The board between a hot staking head and the ram plate that carries it. All positions are in mm from the board's centre.

- Ram plate, above: flat, 15 mm thick, 70 x 145 mm, with 5.5 mm holes at (±20, ±27) and 4 mm dowels at (-24, 0) and (24, 4), standing 6 mm out.
- Steel cage, below: top 40 x 56 mm, M4 threads at (±12, ±12), 3 mm dowels at (±16, 0), standing 4 mm out. Its top is at about 140 °C.
- Four upright 5.9 mm pins hang below at (±25, ±40), with M3 threads in their upper ends.
- Load: 346 N upward through the cage; otherwise the weight of about 1 kg that hangs below.
- The ram plate must stay cool, so no hot screw may touch it.
- Quantity: 20 a year.

Phenolic laminate insulates, takes pressure and mills cleanly. I order a glass-cloth grade for the 140 °C face. Over the cage's 40 x 56 mm, a 10 mm board passes about 0.3 x 0.00224 / 0.01 = 0.07 W/K.

Threads in laminate are weak, so the board has none. Pockets in its underside, 8.3 mm wide and 6 mm deep, hold M5 nuts against turning and leave 4 mm of board above them. The cage's screws are hot. Their heads sink into 12.5 mm counterbores, 4.5 mm deep and wide enough for large washers. They must be ISO 7380 button heads: 2.2 mm of head on a 1 mm washer stays 1.3 mm clear of the ram plate, where a cap screw's 4 mm head would stand 0.5 mm out and touch it.

Seats of 6 mm, 2 mm deep, centre the pins. Reamed holes take the dowels from both faces, so that the head keeps its place when it is taken off. The outline is 70 x 96 mm, which covers the pins, with 4 mm corner chamfers.

CAD program (CadQuery, mm):

```python
"""Insulator."""

import cadquery as cq

SIDES = (-1, 1)
CLEARANCE = {3: 3.4, 4: 4.5, 5: 5.5, 6: 6.6}  # ISO 273, medium
COUNTERBORE = {3: (6.5, 3.5), 4: (8, 4.5), 5: (10, 5.5), 6: (11, 6.5)}  # for ISO 4762 heads
LEAD_IN = 0.5
REAM_STOCK = 0.2
TOOL_SCREW_X, TOOL_SCREW_Y = 20, 27
TOOL_DOWELS, TOOL_DOWEL_D, TOOL_DOWEL_L = [(-24, 0), (24, 4)], 4, 12  # a tool fits one way round only
PIN_HOLE = 6
PIN_SEAT = 2
INSULATOR_L, INSULATOR_W, INSULATOR_T, HEAD_CHAMFER = 70, 96, 10, 4
CAGE_ROOF_SCREW = 12
ROOF_SINK_D, ROOF_SINK = 12.5, 4.5  # keeps the hot screw heads clear of the ram plate
HEAD_DOWEL_D, HEAD_DOWEL_L = 3, 8
ROOF_DOWELS = [(-16, 0), (16, 0)]
NUT_POCKET_L, NUT_POCKET_W, NUT_POCKET_DEPTH = 13, 8.3, 6  # ISO 4032 M5
HOLD_PIN_X = 25
HOLD_PIN_Y = 40


def grid(x, y, about=(0, 0)):
    return [(about[0] + i * x, about[1] + j * y) for i in SIDES for j in SIDES]


def ream(plane, points, d, depth):
    """Cuts blind reamed holes, with a lead-in and a deeper pilot, from a workplane."""
    mouth_d = d + 2 * min(LEAD_IN, d / 10)
    return (
        plane.pushPoints(points)
        .cskHole(d, mouth_d, 90, depth)
        .pushPoints(points)
        .hole(d - REAM_STOCK, depth + 1)
    )


TOOL_SCREWS = grid(TOOL_SCREW_X, TOOL_SCREW_Y)
HOLD_PINS = grid(HOLD_PIN_X, HOLD_PIN_Y)
ROOF_SCREWS = grid(CAGE_ROOF_SCREW, CAGE_ROOF_SCREW)

board = (
    cq.Workplane("XY")
    .box(INSULATOR_L, INSULATOR_W, INSULATOR_T, centered=(True, True, False))
    .edges("|Z")
    .chamfer(HEAD_CHAMFER)
)

# nut pockets and pin seats
board = (
    board.faces("<Z")
    .workplane()
    .pushPoints(TOOL_SCREWS)
    .slot2D(NUT_POCKET_L, NUT_POCKET_W)
    .cutBlind(-NUT_POCKET_DEPTH)
    .pushPoints(HOLD_PINS)
    .hole(PIN_HOLE, PIN_SEAT)
)

# tool screws, cage screws and pin screws
board = (
    board.faces(">Z")
    .workplane()
    .pushPoints(TOOL_SCREWS)
    .hole(CLEARANCE[5])
    .pushPoints(ROOF_SCREWS)
    .cboreHole(CLEARANCE[4], ROOF_SINK_D, ROOF_SINK)
    .pushPoints(HOLD_PINS)
    .cboreHole(CLEARANCE[3], *COUNTERBORE[3])
)

# tool dowels and cage dowels
board = ream(board.faces(">Z").workplane(), TOOL_DOWELS, TOOL_DOWEL_D, TOOL_DOWEL_L / 2 + LEAD_IN)
board = ream(board.faces("<Z").workplane(), ROOF_DOWELS, HEAD_DOWEL_D, HEAD_DOWEL_L / 2 + LEAD_IN)

result = board
```
